Design the body that holds a rover wheel's motor and reducer and hangs under the wheel's leg. Along the axle from the wheel's mid-plane, the reducer's flange (95 mm, twelve M3 holes on an 84 circle) seats 6 outboard, its 74 mm body reaching 25.5 inward from there; a 60 mm stator lies from 33 to 43 inboard, with 56.4 mm windings standing 4.5 past each end; a brake with three M3 ears on a 52 circle, an encoder behind it and a 76 mm cover with four M3 screws on a 68 circle sit on the back, 62 inboard, where the motor's 12 mm shaft comes through to brake and encoder. The leg's sole lies 103 above the axle, with M6 holes 4 and 52 inboard and 21 to either side, and a 5 mm cable comes down 51 inboard; the ground, 270 below the axle, pushes with 1.2 kN up and 360 N sideways, the wheel's peak torque is 92 N m, and twelve are needed a year.

Reducer and motor must share one axis, so their seats are milled together, from one side of a 6061-T6 block. The bore steps from 74 to 60.04 mm, then to 57.5: a shoulder for the stator that still clears its windings. A 5 mm back wall carries the brake.

Outside, the round is 96 mm at the reducer, where the flange screws need metal, and 76 mm behind it. A neck 60 mm wide rises to the leg. It is hollowed by a pocket of 30 × 60 mm, 50 deep, which saves weight and receives the cable; a 10.5 mm hole leads on to the motor.

Peak torque pushes the ground with 92 / 0.27 = 341 N. Over 373 mm that is 127 N m at the sole. About the neck's edge, 51 mm off, that pulls two M6 with 1.25 kN each; the side push adds 360 × 373 / (2 × 58) = 1.2 kN. Threads 16 mm deep take both.

Six M3, in every other hole of the reducer's flange, pass the wheel's torque on by friction. Of class 8.8, at 2 kN each, they would hold 6 × 2 × 0.15 × 42 = 76 N m and slip at the peak of 92. They must be of class 12.9, tightened to 2 N m: that gives 3.3 kN each, and 125 N m.

The model, in FreeCAD:

```python
"""Drive housing."""

import FreeCAD as App
import Part
from FreeCAD import Vector
import math

FIT = 0.04  # clearance round the stator, added to its bore
WHEEL_D = 540
AXLE_Z = WHEEL_D / 2
STRUT_FOOT = (373, 397)
DRIVE_SEAT = 6
DRIVE_BACK = -62
DRIVE_D = 96
DRIVE_CAN_D = 76
DRIVE_NECK_W = 60
DRIVE_STACK_Z = -43
DRIVE_WAY_Z = -51
DRIVE_SCREWS = ((-21, -52), (21, -52), (-21, -4), (21, -4))
GEAR_20 = dict(flange=95, t=8, pcd=84, screw=3, body=74, depth=25.5, out_z=19, length=51.5, bore=21, shaft=26, out_d=62, out_pcd=46, out_n=8, in_d=34, in_pcd=27.5)
WHEEL_MOTOR = dict(d=60, stack=10, winding=4.5, gap_d=43, bore=33, rim=1.8)
UP = Vector(0, 0, 1)
DOWN = Vector(0, 0, -1)
OUT = Vector(0, 1, 0)


def outline(d, z, fillet=9):
    """Round body with a neck towards +y, filleted where the two meet."""
    r, w = d / 2, DRIVE_NECK_W / 2
    x = w + fillet
    y = math.sqrt((r + fillet) ** 2 - x ** 2)  # fillet centre at (x, y)
    k = r / (r + fillet)
    a = (math.pi + math.atan2(y, x) + math.pi) / 2  # middle of the fillet arc
    mx, my = x + fillet * math.cos(a), y + fillet * math.sin(a)
    edges = [
        Part.makeLine(Vector(w, y, z), Vector(w, top, z)),
        Part.makeLine(Vector(w, top, z), Vector(-w, top, z)),
        Part.makeLine(Vector(-w, top, z), Vector(-w, y, z)),
        Part.Arc(Vector(-w, y, z), Vector(-mx, my, z), Vector(-x * k, y * k, z)).toShape(),
        Part.Arc(Vector(-x * k, y * k, z), Vector(0, -r, z), Vector(x * k, y * k, z)).toShape(),
        Part.Arc(Vector(x * k, y * k, z), Vector(mx, my, z), Vector(w, y, z)).toShape(),
    ]
    return Part.Face(Part.Wire(edges))


def circle_of(pcd, count, z, start=0):
    """Points on a bolt circle."""
    angles = [math.radians(start + k * 360 / count) for k in range(count)]
    return [Vector(pcd / 2 * math.cos(a), pcd / 2 * math.sin(a), z) for a in angles]


def holes(points, way, d, depth):
    """Drills for holes in a face that looks along way."""
    return [Part.makeCylinder(d / 2, depth + 0.2, p + way * 0.2, way * -1) for p in points]


WHEEL_BRAKE_SCREWS = circle_of(52, 3, DRIVE_BACK, 30)

top, step, gear_end = STRUT_FOOT[0] - AXLE_Z, DRIVE_SEAT - 30, DRIVE_SEAT - GEAR_20["depth"] - 0.5

head = outline(DRIVE_D, step).extrude(Vector(0, 0, DRIVE_SEAT - step))
can = outline(DRIVE_CAN_D, DRIVE_BACK).extrude(Vector(0, 0, step - DRIVE_BACK))
housing = head.fuse(can).removeSplitter()

for d, z0, z1 in (
    (GEAR_20["body"], gear_end, DRIVE_SEAT),
    (WHEEL_MOTOR["d"] + FIT, DRIVE_STACK_Z, gear_end),
    (57.5, DRIVE_BACK + 5, DRIVE_STACK_Z),
    (14, DRIVE_BACK, DRIVE_BACK + 5),
):
    housing = housing.cut(Part.makeCylinder(d / 2, z1 - z0, Vector(0, 0, z0)))

pocket = Part.makeBox(30, 50, 60, Vector(-15, top - 50, (DRIVE_SEAT + DRIVE_BACK) / 2 - 30))
pocket = pocket.makeFillet(6.5, [e for e in pocket.Edges if e.BoundBox.YLength > 49])
housing = housing.cut(pocket)

drills = holes([Vector(0, top - 50, DRIVE_WAY_Z)], OUT, 10.5, top - 50 - 26)  # the cable's way to the motor
drills += holes([Vector(0, 24.5, DRIVE_BACK + 5)], UP, 7, 5)  # and on to brake and encoder
drills += holes([Vector(x, top, z) for x, z in DRIVE_SCREWS], OUT, 6, 16)
drills += holes(circle_of(GEAR_20["pcd"], 6, DRIVE_SEAT, 30), UP, 3, 12)
drills += holes(WHEEL_BRAKE_SCREWS, DOWN, 3, 5)
drills += holes(circle_of(DRIVE_CAN_D - 8, 4, DRIVE_BACK, 45), DOWN, 3, 12)
for drill in drills:
    housing = housing.cut(drill)

result = housing.removeSplitter()
Part.show(result)
```
